The suction cups of a sheet gripper hang on sliding stems, so that they settle on an uneven sheet. Each stem needs a guide below its bracket.

Datum: the bracket's underside, heights positive upward.
- Bracket: 30 thick, threaded M24 x 1.5 right through.
- Stem: 15.94 mm, stainless steel, ground.
- With the stem down, the top face of the cup's holder, 48 across, is at -189. It must be stopped after rising 25 mm.
- A spring, 20 across, round the stem pushes up against the guide's lower end.
- A rubber washer under the stem's nut rests at +30.
- Loads: 140 N of lift, and about 70 N sideways at the cup, whose lip is at -305.
- Dry, some metal dust. It is fitted and removed with a spanner.
- Yearly need: 420.

A stem that is pushed sideways at its far end wants a long guide, set low. The sleeve therefore reaches down to -164, where it also stops the holder after its 25 mm, and the lowest 90 mm of its bore are reamed to 16. With 0.06 mm of play over that length, the cup can wander only about 0.1 mm each way. Above the guide the bore opens to 17, which saves reaming and friction.

It is turned from 6061-T6 bar and anodised: light, since the arm carries seven, and hard enough for a slow stem.

The top has an M24 x 1.5 thread that ends flush with the bracket for the rubber washer. A run-out groove lets the 50 mm body seat squarely against the bracket.

At the foot a collar, 60 across and 12 high, gives spring and holder a broad face. Two flats 55 apart take the spanner.

CAD program (CadQuery, mm):

```python
"""Stem sleeve."""

import cadquery as cq

M24F = (24, 1.5)
LEAD_IN = 0.5
RAIL_W = 30
SLEEVE_D = 50
SLEEVE_L = 164
COLLAR_D = 60
COLLAR_T = 12
STEM_D = 16
SLEEVE_FLATS = (55, -SLEEVE_L, COLLAR_T - SLEEVE_L)

STEM_GUIDE = 90

collar, guide = COLLAR_T - SLEEVE_L, STEM_GUIDE - SLEEVE_L
root = round(M24F[0] - 1.5 * M24F[1], 1)  # the run-out groove of the male thread

# The half section of the turned piece as (radius, z)
profile = [
    (STEM_D / 2, -SLEEVE_L + LEAD_IN),
    (STEM_D / 2 + LEAD_IN, -SLEEVE_L),
    (COLLAR_D / 2 - 1, -SLEEVE_L),
    (COLLAR_D / 2, -SLEEVE_L + 1),
    (COLLAR_D / 2, collar - 1),
    (COLLAR_D / 2 - 1, collar),
    (SLEEVE_D / 2, collar),
    (SLEEVE_D / 2, -1),
    (SLEEVE_D / 2 - 1, 0),
    (root / 2, 0),
    (root / 2, 3),
    (M24F[0] / 2, 3),
    (M24F[0] / 2, RAIL_W - 1.2),
    (M24F[0] / 2 - 1.2, RAIL_W),
    ((STEM_D + 1) / 2, RAIL_W),
    ((STEM_D + 1) / 2, guide),
    (STEM_D / 2, guide - 0.3),
]
sleeve = cq.Workplane("XZ").polyline(profile).close().revolve(360, (0, 0, 0), (0, 1, 0))

# Spanner flats on the collar
across, z0, z1 = SLEEVE_FLATS
flats = (
    cq.Workplane("XY", origin=(0, 0, z0))
    .pushPoints([(-across, 0), (across, 0)])
    .rect(across, 2 * across)
    .extrude(z1 - z0)
)

result = sleeve.cut(flats)
```
